An underwater vehicle needs one support that ties its hull, two side pods and gripper tube to the bottom frame. Datum: centre plane, forward face, top of the bottom frame.

- Hull: 80 mm diameter, axis 79 up; lower half supported. A clamp over it takes M4 screws at ±45, 5 aft. A stand 79 further forward also seats and clamps it.
- Hull location: a 5 mm dowel, 10 aft, enters the hull's underside by 1.4.
- Pods: 52 mm diameter, at ±78, 87 up, about 1 kg each, lowered in from above. M3 screws enter them from below, 5 and 15 aft.
- Gripper tube: 32 mm diameter, 12 up, inserted from below; an M5 dog screw from starboard pins it, 14.5 aft.
- Frame: M4 screws from below at ±28, 7 aft.
- Two 4.8 mm cables pass each side, one of them below the pod.
- Hauling load: 255 N along the hull.
- Sea water. 100 a year.

All the seats lie in one cross-section, so a flat plate can hold every axis in a single milling set-up. I choose acetal: it doesn't corrode, doesn't scratch anodised housings and takes threads. The plate is 20 mm thick, which leaves room for two pod screws in line.

The hull seat stops at the hull's axis, so the hull drops in. The gripper's slot is open below. Between the two remains an 11 mm web, and the dowel sits in it. The dowel is 12 mm long, so 10.6 mm of it is in the acetal. If it took the whole 255 N alone, the mean pressure there would be 255 / (5 x 10.6) = 4.8 MPa. The hull pushes at the dowel's tip, 6 mm above the middle of that length, so the pressure at the top of the web rises to 4.8 x (1 + 6 x 6 / 10.6) = 21 MPa. Acetal yields at about 65 MPa, so the web holds.

Each arm is 11 mm thick under its pod and ends at 84 mm from the centre, so the pod is carried from below and inside only. A 10 mm hole in each shoulder guides the upper cable. The M4 threads are 11.5 mm deep, because plastic threads need length. The edge holes are drilled in a jig.

The part in CadQuery (millimetres):

```python
"""Cradle. x is to starboard, y up, and z aft from the forward face. The top of the bottom frame is at y = 16.
Names in _Y are places aft of the vehicle's bow; the forward face is at 154 there."""

import cadquery as cq

LOW_SCREW_Z = 11
BOTTOM_T = 10
BOTTOM_Z = LOW_SCREW_Z - BOTTOM_T / 2
FOOT_Z = BOTTOM_Z + BOTTOM_T
AFT_BAR_Y = (154, 177)
HULL_Z, HULL_D = 95, 80
STAND_T = 10
CRADLE_T = 20
CRADLE_Y = AFT_BAR_Y[0]
CLAMP_X = 45
CRADLE_FOOT, CRADLE_SCREW, ARM_END, ARM_Z = 38, (28, 7), 84, 66
DOG_Y = CRADLE_Y + 14.5
KEY_Y = CRADLE_Y + 10
KEY_PIN = (5, 12)
CABLE_EYE, CABLE_EYE_D = (42, 71), 10
POD_X = 78
POD_Z = 103
POD_D = 52
POD_SCREW_Y = (159, 169)
GRIP_Z = 28
GRIP_D = 32
PITCH = {2: 0.4, 2.5: 0.45, 3: 0.5, 4: 0.7, 5: 0.8, 6: 1, 8: 1.25, 10: 1.5}
CLEAR = {2: 2.4, 3: 3.4, 4: 4.5, 5: 5.5}


def symmetric(*corners):
    """The corners of an outline from its right half."""
    return [*corners, *[(-x, y) for x, y in reversed(corners)]]


def tap_drill_depth(d, depth):
    return depth + 1.6 * PITCH[d]


def tapped(part, plane, points, d, depth):
    """Blind tapped holes down from points on the plane."""
    return (
        part.copyWorkplane(plane)
        .pushPoints(points)
        .cboreHole(d - PITCH[d], d, depth, tap_drill_depth(d, depth))
    )


def facing_up(y):
    """A workplane at height y, with local x aft and local y to starboard."""
    return cq.Workplane("ZX", origin=(0, y, 0))


def facing_down(y):
    """A workplane at height y, with local x to starboard and local y aft."""
    return cq.Workplane("XZ", origin=(0, y, 0))


def cradle_blank():
    """The after half seat of the hull, with an arm under each pod and a saddle over the gripper."""
    return (
        cq.Workplane("XY")
        .polyline(symmetric((CRADLE_FOOT, FOOT_Z), (CRADLE_FOOT, 54), (POD_X - 10, ARM_Z), (ARM_END, ARM_Z), (ARM_END, HULL_Z)))
        .close()
        .extrude(CRADLE_T)
        .edges("|Z")
        .filter(lambda e: 50 < e.Center().y < 70 and abs(e.Center().x) < POD_X)
        .fillet(10)
        .edges("|Z")
        .filter(lambda e: abs(e.Center().y - ARM_Z) < 0.01 and abs(e.Center().x) > ARM_END - 0.01)
        .fillet(2)
        .pushPoints([(0, HULL_Z)])
        .circle(HULL_D / 2)
        .cutThruAll()
        .pushPoints([(POD_X, POD_Z), (-POD_X, POD_Z)])
        .circle(POD_D / 2)
        .cutThruAll()
        .pushPoints([(0, 0)])
        .slot2D(2 * GRIP_Z + GRIP_D, GRIP_D, 90)
        .cutThruAll()
    )


cradle = (
    cradle_blank()
    .pushPoints([(s * CABLE_EYE[0], CABLE_EYE[1]) for s in (1, -1)])
    .circle(CABLE_EYE_D / 2)
    .cutThruAll()
)
cradle = tapped(cradle, facing_up(HULL_Z), [(STAND_T / 2, s * CLAMP_X) for s in (1, -1)], 4, 11.5)
cradle = tapped(cradle, facing_down(FOOT_Z), [(s * CRADLE_SCREW[0], CRADLE_SCREW[1]) for s in (1, -1)], 4, 11.5)
cradle = (
    cradle.copyWorkplane(facing_down(ARM_Z))
    .pushPoints([(s * POD_X, y - CRADLE_Y) for s in (1, -1) for y in POD_SCREW_Y])
    .hole(CLEAR[3], 14)
    .copyWorkplane(cq.Workplane("YZ", origin=(CRADLE_FOOT, 0, 0)))
    .pushPoints([(GRIP_Z, DOG_Y - CRADLE_Y)])
    .hole(5, CRADLE_FOOT)
    .copyWorkplane(facing_up(HULL_Z - HULL_D / 2 + 1))
    .pushPoints([(KEY_Y - CRADLE_Y, 0)])
    .hole(KEY_PIN[0] - 0.1, KEY_PIN[1] + 1)
)

result = cradle
```
